A servo needs 30,000 of these wheels a year for its third reduction, 3 : 1 from a steel pinion of 15 teeth, module 0.3, 20°, shift +0.45, at 9.0 mm centres. The wheel is pressed on the knurled spigot of the next pinion, 3.68 mm over its crests, and hands it 0.26 N m at stall. Taking the face toward that next pinion as zero, the driving teeth reach from -0.45 to 2.4 mm and a fixed bush begins at 2.55 mm. The near side of a turning shaft lies 7.1 mm from the wheel's axis. Grease is present, and mass should stay low.

Forty-five teeth at module 0.3 follow from the ratio and the centres. The shift of -0.45 balances the pinion's and brings the tips down to 13.83 mm, so the wheel passes the neighbouring shaft with nearly 0.2 mm to spare. Unshifted tips would be 14.1 mm across and leave only 0.05 mm.

At stall the teeth carry 260 / 6.75 = 39 N. A face of 2.2 mm lies wholly within the driving teeth and stays clear of the bush.

7075 is light, and strong enough to hold the knurl that bites into its 3.6 mm reamed bore. A 0.3 mm lead-in at one end of the bore guides the spigot. The wheel is a plain disc, turned and hobbed from bar, then hard anodised against wear from the steel pinion.

CAD program (FreeCAD, mm):

```python
"""Wheel C, drawn the other way up from the brief: z = 0 is the face away from the next pinion, whose spigot enters at z = 2.2."""

import math
import FreeCAD as App
import Part
from FreeCAD import Vector

PRESSURE_ANGLE = 20
COAT = 0.025
MODULE, TEETH, SHIFT, FACE, THIN = 0.3, 45, -0.45, 2.2, 0.02 + COAT
SPIGOT_C = 3.6
LEAD_IN, BREAK = 0.3, 0.1

tip_d = MODULE * (TEETH + 2 + 2 * SHIFT)
root_d = tip_d - 4.5 * MODULE


def toothed_face():
    """The outline of a spur gear's involute teeth, just proud of the tips; one tooth points along +x."""
    pressure, pitch_r = math.radians(PRESSURE_ANGLE), MODULE * TEETH / 2
    base_r, root_r, tip_r = pitch_r * math.cos(pressure), root_d / 2, tip_d / 2 + 0.01
    thick = MODULE * (math.pi / 2 + 2 * SHIFT * math.tan(pressure)) - THIN

    def flank(r, side, tooth):
        roll = math.acos(min(base_r / r, 1))
        half = thick / (2 * pitch_r) + math.tan(pressure) - pressure - math.tan(roll) + roll
        angle = 2 * math.pi * tooth / TEETH + side * half
        return Vector(r * math.cos(angle), r * math.sin(angle), 0)

    start = max(base_r, root_r)
    middle = start + 0.45 * (tip_r - start)
    edges = []
    for k in range(TEETH):
        if start > root_r:
            edges.append(Part.LineSegment(flank(root_r, -1, k), flank(start, -1, k)).toShape())
        edges.append(Part.Arc(*[flank(r, -1, k) for r in (start, middle, tip_r)]).toShape())
        edges.append(Part.LineSegment(flank(tip_r, -1, k), flank(tip_r, 1, k)).toShape())
        edges.append(Part.Arc(*[flank(r, 1, k) for r in (tip_r, middle, start)]).toShape())
        if start > root_r:
            edges.append(Part.LineSegment(flank(start, 1, k), flank(root_r, 1, k)).toShape())
        edges.append(Part.LineSegment(flank(root_r, 1, k), flank(root_r, -1, (k + 1) % TEETH)).toShape())
    return Part.Face(Part.Wire(edges))


def turned(profile):
    """A blank turned about z from its half section of (radius, z) corners."""
    points = [Vector(r, 0, z) for r, z in profile]
    section = Part.Face(Part.makePolygon(points + points[:1]))
    return section.revolve(Vector(0, 0, 0), Vector(0, 0, 1), 360)


bore, tip = SPIGOT_C / 2, tip_d / 2
profile = [(bore, 0), (tip, 0), (tip, FACE - BREAK), (tip - BREAK, FACE), (bore + LEAD_IN, FACE), (bore, FACE - LEAD_IN)]

blank = turned(profile)
teeth = toothed_face().extrude(Vector(0, 0, FACE))

result = blank.common(teeth).removeSplitter()
Part.show(result)
```
